In a 100G transceiver, light must pass between dies on a circuit board and fibres that lie parallel to it. Datum, mm: board surface z=0, under the row of light cells x=0, y along the row.
- Laser and photodiode arrays: 0.15 high, centred at y=-1 and 1, four cells each at 0.25 pitch, 850 nm.
- Driver chips, 0.25 high, and their wires, up to 0.35, fill x=-2.75 to 0.05, |y|≤3.75; cover them without touching.
- Fibre ferrule, facing -x: 6.4×2.5 face, 7×3 collar, twelve fibres at 0.25, two 0.7 holes 4.6 apart. It must locate here and stay clear of the board.
- A spring clip, 6.4 wide, hooks on the rear and presses the ferrule on with about 6 N at fibre height.
- Room: |y|≤5, z≤3.8.
- Up to 85 °C; glued to the board.
- 200,000 yearly.

PPSU is clear enough at 850 nm, stands the heat and can be injection-moulded with the lenses in place. Its index, about 1.67, is above the 1.41 that a 45 degree face needs for total reflection, so the turning mirror needs no coating.

I put the beams 1.9 above the board, which keeps the 3 mm collar 0.4 clear. Twelve lenses of radius 0.22 hang 0.3 over the arrays, and twelve of 0.32 stand 0.5 in front of the ferrule's face. A curved face focuses at radius / (index - 1), so about 0.33 and 0.48, close to those gaps.

Two 0.7 pegs, 1.5 long with tapered tips, locate the ferrule. The room over the chips has 1.1 mm walls and a higher roof at the rear. A sloping bead on the rear face gives the clip its hook. A slide forms the pegs and fibre lenses. The bead overhangs the rear face by about 0.4, so the mould needs a second slide there.

The part in FreeCAD (millimetres):

```python
"""Lens block. Origin: on the board, under the row of beams."""

from math import acos, degrees, radians, sqrt, tan
import FreeCAD as App
import Part
from FreeCAD import Vector

COLLAR_W = 7
PIN_D = 0.7
PIN_PITCH = 4.6
FIBRES = 12
FIBRE_PITCH = 0.25
LENS_X, LENS_END, LENS_Y, LENS_H, LENS_WALL = 16.9, 23.4, 4.9, 3.2, 1.1
BEAM_X, BEAM_H, PEG_L, PEG_LEAD = 21.4, 1.9, 1.5, 0.5
LENSLET_D, DIE_LENS_R, DIE_GAP, FIBRE_LENS_R, FIBRE_GAP = 0.24, 0.22, 0.3, 0.32, 0.5  # each pair images a die's cell on its fibre
ARRAY = (0.45, 1.2, 0.15)
CLIP_W = 6.4
BEAD_R = 0.3
JAW_ANGLE = 30


def prismatic(corners, half):
    """A solid with corners (x, z), reaching half to each side of the XZ plane."""
    points = [Vector(x, -half, z) for x, z in corners]
    return Part.Face(Part.makePolygon(points + points[:1])).extrude(Vector(0, 2 * half, 0))


def block(x0, x1, half, z0, z1, draft=0):
    """A pad or pocket that is sketched at z0 and narrows by its draft toward z1."""
    d = lean(z1 - z0, draft)
    # A wedge narrows along Y, so it is stood up along Z
    wedge = Part.makeWedge(x0, z0, -half, -half + d, x0 + d, x1, z1, half, half - d, x1 - d)
    return wedge.rotated(Vector(0, 0, 0), Vector(1, 0, 0), 90)


def lean(height, angle):
    return height * tan(radians(angle))


def sag(radius, reach=LENSLET_D / 2):
    return radius - sqrt(radius ** 2 - reach ** 2)


def lenslet(radius, place, normal):
    centre = place - normal * (radius - sag(radius))
    latitude = degrees(acos(LENSLET_D / 2 / radius))
    return Part.makeSphere(radius, centre, normal, latitude, 90, 360)


rear, front = LENS_X - BEAM_X, LENS_END - BEAM_X
low_roof, recess = ARRAY[2] + DIE_GAP + sag(DIE_LENS_R), FIBRE_GAP + sag(FIBRE_LENS_R)

# Drafted body: two crossing prisms, with a quarter cone in each corner
corner_r = 0.5
inset = lean(LENS_H, 1)
lengthwise = [(rear, 0), (front, 0), (front - inset, LENS_H), (rear + inset, LENS_H)]
crosswise = [(-LENS_Y, 0), (LENS_Y, 0), (LENS_Y - inset, LENS_H), (inset - LENS_Y, LENS_H)]
points = [Vector(rear + corner_r, y, z) for y, z in crosswise]
middle = Part.Face(Part.makePolygon(points + points[:1])).extrude(Vector(front - rear - 2 * corner_r, 0, 0))
corners = []
for x, y, turn in (
    (front - corner_r, LENS_Y - corner_r, 0),
    (rear + corner_r, LENS_Y - corner_r, 90),
    (rear + corner_r, corner_r - LENS_Y, 180),
    (front - corner_r, corner_r - LENS_Y, 270),
):
    cone = Part.makeCone(corner_r, corner_r - inset, LENS_H, Vector(0, 0, 0), Vector(0, 0, 1), 90)
    corners.append(cone.rotated(Vector(0, 0, 0), Vector(0, 0, 1), turn).translated(Vector(x, y, 0)))
lens = prismatic(lengthwise, LENS_Y - corner_r).multiFuse([middle] + corners).removeSplitter()

lens = lens.cut(block(rear + LENS_WALL, front - LENS_WALL, LENS_Y - LENS_WALL, 0, low_roof, 1))
lens = lens.cut(block(rear + LENS_WALL, -1.8, LENS_Y - LENS_WALL, 0, LENS_H - 1.2, 1))

# Bead for the clip's jaw
root = BEAM_H + 0.25
bead = prismatic(
    [(rear + 0.5, root), (rear, root), (rear - lean(LENS_H - root, JAW_ANGLE), LENS_H), (rear + 0.5, LENS_H)],
    CLIP_W / 2 + 0.3,
)
tip = min(bead.Edges, key=lambda edge: edge.CenterOfMass.x)
lens = lens.fuse(bead.makeFillet(BEAD_R, [tip]))

# The 45 degree face turns the beams by total reflection
prism = [(-0.8, LENS_H), (-0.75, BEAM_H - 0.25), (-0.25, BEAM_H - 0.25), (0.6, BEAM_H + 0.6), (0.65, LENS_H)]
lens = lens.cut(prismatic(prism, 1.9))

# Square seat for the ferrule, with two tapered pegs and a recess for the fibre lenses
lens = lens.fuse(block(front - 0.5, front, COLLAR_W / 2, 0, LENS_H))
lens = lens.cut(block(front - recess, front, 1.7, BEAM_H - 0.5, BEAM_H + 0.5))
for s in (-1, 1):
    y = s * PIN_PITCH / 2
    shank = Part.makeCylinder(PIN_D / 2, PEG_L - PEG_LEAD, Vector(front, y, BEAM_H), Vector(1, 0, 0))
    lead = Part.makeCone(
        PIN_D / 2,
        PIN_D / 2 - lean(PEG_LEAD, 20),
        PEG_LEAD,
        Vector(front + PEG_L - PEG_LEAD, y, BEAM_H),
        Vector(1, 0, 0),
    )
    lens = lens.fuse(shank).fuse(lead)

for place, normal, radius in (
    (Vector(0, 0, low_roof), Vector(0, 0, -1), DIE_LENS_R),
    (Vector(front - recess, 0, BEAM_H), Vector(1, 0, 0), FIBRE_LENS_R),
):
    row = [
        lenslet(radius, place + Vector(0, (i - (FIBRES - 1) / 2) * FIBRE_PITCH, 0), normal)
        for i in range(FIBRES)
    ]
    lens = lens.multiFuse(row)

result = lens.removeSplitter()
Part.show(result)
```
